- Moves three main and two auxiliary contact bridges of a 400 V contactor. A magnet pulls it down 6 mm; springs return it.
- Datum: centre of the armature's top face at rest; z up.
- Armature: 18 mm thick along y, on a 3 × 24 mm pin along y at z = -5. It must be able to tilt.
- Main bridges: 8 mm wide, along y, seats at z = 26, x = 0 and ±22.
- Auxiliary bridges: 8 mm wide, along x, seats at z = -33.5, y = ±38.
- Each bridge is held by a pin with 5 mm of M3 thread.
- Deck: underside at z = 7 is the upper stop. Its three openings, 13.6 × 10 mm, lie under the main seats.
- Coil: reaches y = ±22; its top flange is at z = -17 and stays there as the carrier comes down. Housing walls: y = ±27.9, with 9.4 mm slots at x = 0.
- Return springs: 6.8 mm inside, at y = ±17.5, z = 0.
- Spring load when closed: 40 N.
- Arcs burn beside the main bridges.
- 50,000 a year.

One insulating piece has to link a magnet below the deck with live bridges above it and beside the coil. Phenolic doesn't soften near arcs. It is compression moulded over five closed M3 inserts.

An arch spans the coil, with at least 0.7 mm to spare. Three posts, 13.2 × 9.6 mm at the foot, pass through the deck openings with 0.2 mm a side, and the beam below them meets the deck as the stop. Slots 8.6 mm wide and 4 mm deep keep the main bridges from turning; a 4 mm step does so for each auxiliary bridge.

The armature hangs between two cheeks. Their holes are drilled 3.6 mm for the 3 mm pin, which lets it tilt. Each cheek carries 20 N on about 35 mm², or 0.6 N/mm².

The outer arms are 9 mm deep, which leaves 1.5 mm under a 7.5 mm insert. Pegs of 6 mm centre the return springs.

CAD program (build123d, mm):

```python
"""Carrier."""

from build123d import *

DRAFT = 1
UP = (Align.CENTER, Align.CENTER, Align.MIN)
DOWN = (Align.CENTER, Align.CENTER, Align.MAX)
CUT = Mode.SUBTRACT
SIDES = (-1, 1)
INSERT_D, INSERT_L = {2.5: 3.8, 3: 4.6, 4: 6}, 7.5  # DIN 16903, closed
BASE_H = 53
ROOM_Y = 28.5
PILLAR_H = 28
STROKE = 6
WIPE = 2
STACK = 18
MAGNET_X = 30
CORE_Z = 14
CORE_H = 31
ARMATURE_H = 18
PIN_Z = 13
CHEEK_HOLE, CHEEK_HOLE_Z = 3.6, PIN_Z - ARMATURE_H + 0.2  # passes the spring pin unsqueezed; the armature floats 0.1
RETURN_Y = 17.5
ARMATURE_Z = CORE_Z + CORE_H + STROKE
CARRIER_Z = ARMATURE_Z + ARMATURE_H
PITCH = 22
POLES = (-PITCH, 0, PITCH)
BODY_H = 32
DECK = 9
DECK_Z = BASE_H + BODY_H
CONTACT_T = 2
TIP_H = 1.5
BED_H = 1
POST_X, POST_Y = 6.6, 4.8
CONTACT_Z = DECK_Z + BED_H
BRIDGE_Z = CONTACT_Z + CONTACT_T + 2 * TIP_H + STROKE - WIPE
PLATE_W = 8
PLATE_T = 1.5
AUX_Y = 38
SMALL_TIP_H = 1
AUX_Z = PILLAR_H + PLATE_T
AUX_BRIDGE_Z = AUX_Z + 2 * SMALL_TIP_H + STROKE - WIPE
ARM_X, ARCH_Y, ARM_Z = 4.5, 23.3, AUX_BRIDGE_Z - 9 - CARRIER_Z


def pm(half, middle=0):
    return middle - half, middle + half


def drafted(outline, span, axis="z", mode=Mode.ADD, draft=DRAFT):
    """Extrudes an outline along an axis from span[0] to span[1], narrowing by the draft."""
    plane, way = {"x": (Plane.YZ, 1), "y": (Plane.XZ, -1), "z": (Plane.XY, 1)}[axis]
    start, end = (way * s for s in span)
    face = outline.faces()[0]
    solid = Solid.extrude_taper(face, (0, 0, abs(end - start)), draft) if draft else Solid.extrude(face, (0, 0, abs(end - start)))
    return add(plane * Pos(0, 0, start) * (solid if end > start else solid.mirror(Plane.XY)), mode=mode)


def block(x, y, z, axis="z", r=0, mode=Mode.ADD, draft=DRAFT):
    """A drafted block between limits; it is widest at the first limit on its axis."""
    span, u, v = {"x": (x, y, z), "y": (y, x, z), "z": (z, x, y)}[axis]
    return prism([(u[0], v[0]), (u[1], v[0]), (u[1], v[1]), (u[0], v[1])], span, axis, r, mode, draft)


def prism(points, span, axis="z", r=0, mode=Mode.ADD, draft=DRAFT):
    anticlockwise = sum(a[0] * b[1] - a[1] * b[0] for a, b in zip(points, points[1:] + points[:1])) > 0
    with BuildSketch() as outline:
        Polygon(*(points if anticlockwise else points[::-1]), align=None)
        if r:
            fillet(outline.vertices(), r)
    return drafted(outline.sketch, span, axis, mode, draft)


def boss(at, d, span, axis="z", mode=Mode.ADD, draft=DRAFT):
    with BuildSketch() as outline:
        with Locations(at):
            Circle(d / 2)
    return drafted(outline.sketch, span, axis, mode, draft)


def bore(at, d, span, axis="z"):
    return boss(at, d, span, axis, CUT, draft=0)


def make_ring(outside, inside, height):
    with BuildPart() as ring:
        Cylinder(outside / 2, height, align=UP)
        Cylinder(inside / 2, height, align=UP, mode=CUT)
    return ring.part


def insert_room(d):
    with BuildPart() as room:
        Cylinder(INSERT_D[d] / 2, INSERT_L, align=DOWN)
        with Locations((0, 0, -4.5)):
            add(make_ring(INSERT_D[d], INSERT_D[d] - 0.6, 1.5), mode=CUT)
    return room.part


CARRIER_INSERTS = [Pos(x, 0, BRIDGE_Z - CARRIER_Z) for x in POLES] + [Pos(0, s * AUX_Y, AUX_BRIDGE_Z - CARRIER_Z) for s in SIDES]
drilled = True

top, seat, aux_seat = DECK_Z - DECK - CARRIER_Z, BRIDGE_Z - CARRIER_Z, AUX_BRIDGE_Z - CARRIER_Z
with BuildPart() as carrier:
    block(pm(7.7), pm(ROOM_Y - 0.8), (ARM_Z, top))  # arch over the coil
    block(pm(MAGNET_X), pm(ARCH_Y), (ARM_Z, 0), mode=CUT)
    block(pm(MAGNET_X - 0.5), pm(6), (0, top))
    with PolarLocations(0, 2):
        block(pm(6.8), (STACK / 2 + 0.2, STACK / 2 + 3.9), (0, -10.3))  # cheek
        boss((0, RETURN_Y), 6, (0, -3))
        block(pm(ARM_X), (ARCH_Y + 1, AUX_Y - PLATE_W / 2), (ARM_Z, aux_seat + 4))
        block(pm(ARM_X), (ARCH_Y + 1, AUX_Y + ARM_X), (ARM_Z, aux_seat))
    for x in POLES:
        block(pm(POST_X, x), pm(POST_Y), (top, seat + 4))
        block(pm(PLATE_W / 2 + 0.3, x), pm(POST_Y + 1), (seat + 4, seat), mode=CUT)
    if drilled:
        bore((0, CHEEK_HOLE_Z), CHEEK_HOLE, pm(ROOM_Y), "y")
    with Locations(*CARRIER_INSERTS):
        add(insert_room(3), mode=CUT)

result = carrier.part
```
